Design the blade for the drone's anticlockwise rotors, seen from above. Two make a propeller, and each must fold by hand for storage.

Datum: the blade's pivot, an upright 8 mm shoulder screw 32 mm from the rotor's axis. The root turns between two nylon washers, 26 mm across, whose faces are 8 mm apart. The next rotor's axis is 918 mm away, so the tip must stay within 425 mm of the pivot. A propeller lifts 90 N at 3,250 rpm in hover, with about 3.3 N m of torque, and 150 N at a peak of 4,200 rpm. Spin alone holds the blade straight. It meets rain, crop chemicals and the odd stalk, and customers replace it themselves. We need 1,600 a year of this hand.

At 1,600 a year a twisted blade justifies a mould, and a moulded one is cheap to replace. I choose PA6-GF30, gated at a flat on the root's inner end so that the glass fibres tend to lie along the blade.

It reaches 365 mm from the pivot, inside the 425 mm. Seen from above it is widest, 65 mm, about 90 to 100 mm out, and tapers to 9 mm. Pitch falls from 21° to 7° as the speed rises towards the tip. Near the pivot it is zero, so the root lies flat between its washers.

I estimate the spin's pull at 2.3 kN at peak speed, still to be tested. The eye is therefore solid to 18 mm round an 8.2 mm bore: 2,300 / (9.8 × 8) = 29 MPa on average, and more at the bore's edge. Shallow ring grooves outside it reduce the thick section. The blade also rises 6 mm towards its tip, so that the pull works against part of the lift's bending.

The blade leaves the root 1.4 mm below its upper face and 1.4 mm above its lower one. The neck bears about 45 MPa there at full thrust, and a sharp corner at least doubles that: 90 MPa or more, where wet PA6-GF30 breaks at about 100. So a 1 mm fillet fills both corners, to 50° on each side of the blade's axis; it stays clear of the washers and leaves about 1.5 × 45 = 68 MPa, still to be proved by spinning wet blades. In the model the fillet still meets the blade at a crease of about 14° and the root at one of about 21°, so the toolmaker must blend both smooth. Beyond 50° the corners stay plain, because they turn along the pull: at most cos² 50° × 45 = 19 MPa crosses them, or about 37 when doubled.

CAD program (CadQuery, mm):

```python
"""Propeller blade CCW."""

import math
import cadquery as cq

PIVOT_D = 8
ROOT_D, ROOT_T = 28, 8
EYE_D, CORE_D, CORE_DEPTH = 18, 21, 1.6  # the eye bears the whole pull of the spin
BLADE = [(3, 13, -13, 0, 5.2, 0), (16, 14, -14.5, 0, 5.2, 0), (26, 14.5, -16.5, 6, 5.1, 0), (42, 15, -27, 17, 5, 0.8), (62, 17, -40, 21, 4.7, 1.7),
         (88, 19, -46, 19, 4.5, 3), (104, 19, -46, 17.5, 4.4, 3.2), (122, 19, -45, 16, 4.3, 3.5), (170, 18, -39, 13, 4, 4.2), (230, 15, -31, 10.5, 3.3, 4.9), (290, 11, -23, 9, 2.6, 5.3),
         (335, 8, -18, 8, 2, 5.6), (355, 4, -14, 7.5, 1.6, 5.8), (365, -1, -10, 7.3, 1.3, 6)]  # the rise lets the spin take back the lift's bending: the neck bears 30 MPa in hover, 45 at full thrust
TRAILING_T, GATE_AT = 0.9, -13.6
NECK_FILLET, FILLET_ARC, SINK = 1, 50, 0.03  # its radius, and its degrees to each side of the blade's axis


def aerofoil_point(row, u, side):
    """At the share u of the chord: the upper skin (1), the lower (-1) or the middle (0)."""
    x, lead, trail, pitch, thick, rise = row
    y, camber = lead - u * (lead - trail), 0.03 * (lead - trail) * min(pitch / 5, 1)
    half = (thick - TRAILING_T / 3) * 1.3 * math.sqrt(u) * (1 - u) + TRAILING_T / 2 * u
    return cq.Vector(x, y, rise + y * math.tan(math.radians(pitch)) + 4 * camber * u * (1 - u) + side * half)


def aerofoil(row):
    """A cambered section across the blade, with a round nose and a blunt trailing edge."""
    steps = (0.02, 0.08, 0.2, 0.35, 0.55, 0.78, 1)
    points = [*(aerofoil_point(row, u, 1) for u in steps[::-1]), aerofoil_point(row, 0, 0), *(aerofoil_point(row, u, -1) for u in steps)]
    marks = [*(-math.sqrt(u) for u in steps[::-1]), 0, *(math.sqrt(u) for u in steps)]
    return cq.Wire.assembleEdges([cq.Edge.makeSpline(points, parameters=marks), cq.Edge.makeLine(points[-1], points[0])])


def sector(radius, height):
    """A slice of a cylinder, FILLET_ARC to each side of the blade's axis."""
    x, y = radius * math.cos(math.radians(FILLET_ARC)), radius * math.sin(math.radians(FILLET_ARC))
    return cq.Workplane("XY").lineTo(x, -y).threePointArc((radius, 0), (x, y)).close().extrude(height)


def neck_fillet(wing, side):
    """Fills the corner between blade and root, above (1) or below (-1). It is rounded on a copy that lies just inside both, so that only the fillet stands out."""
    neck = (
        sector(ROOT_D / 2 + 1.5 * NECK_FILLET, side * ROOT_T / 2)
        .intersect(cq.Workplane(obj=wing.moved(cq.Location((0, 0, -side * SINK)))))
        .union(sector(ROOT_D / 2 - 0.15, side * (ROOT_T / 2 - SINK)))  # inside the root's draft
    )
    corner = cq.Vertex.makeVertex(ROOT_D / 2, 0, side * 2.5)
    edge = min(neck.edges().vals(), key=lambda e: e.distance(corner))
    return neck.newObject([edge]).fillet(NECK_FILLET)


def make_blade_ccw():
    """It lies along +x from its pivot, with the leading edge toward +y. Seen from above, its edges run out of the root without a deep notch; fillets ease the step in thickness."""
    flat = math.sqrt((ROOT_D / 2) ** 2 - GATE_AT**2)
    root = (
        cq.Workplane("XY")
        .moveTo(GATE_AT, -flat)
        .threePointArc((ROOT_D / 2, 0), (GATE_AT, flat))
        .close()  # a flat for the gate
        .extrude(ROOT_T / 2, taper=1.5)
        .mirror("XY", union=True)
    )
    wing = cq.Solid.makeLoft([aerofoil(row) for row in BLADE])
    blade = root.union(cq.Workplane(obj=wing))
    for side in (1, -1):
        blade = blade.union(neck_fillet(wing, side))
    pivot = cq.Workplane("XY").workplane(offset=-ROOT_T).circle((PIVOT_D + 0.2) / 2).extrude(2 * ROOT_T)

    # a shallow ring groove in each face, round the eye
    draft = CORE_DEPTH * math.tan(math.radians(3))
    groove = (
        cq.Workplane("XZ")
        .polyline([
            (EYE_D / 2, ROOT_T / 2),
            (CORE_D / 2, ROOT_T / 2),
            (CORE_D / 2 - draft, ROOT_T / 2 - CORE_DEPTH),
            (EYE_D / 2 + draft, ROOT_T / 2 - CORE_DEPTH),
        ])
        .close()
        .revolve(360, (0, 0), (0, 1))
    )
    return blade.cut(pivot).cut(groove).cut(groove.mirror("XY"))


result = make_blade_ccw()
```
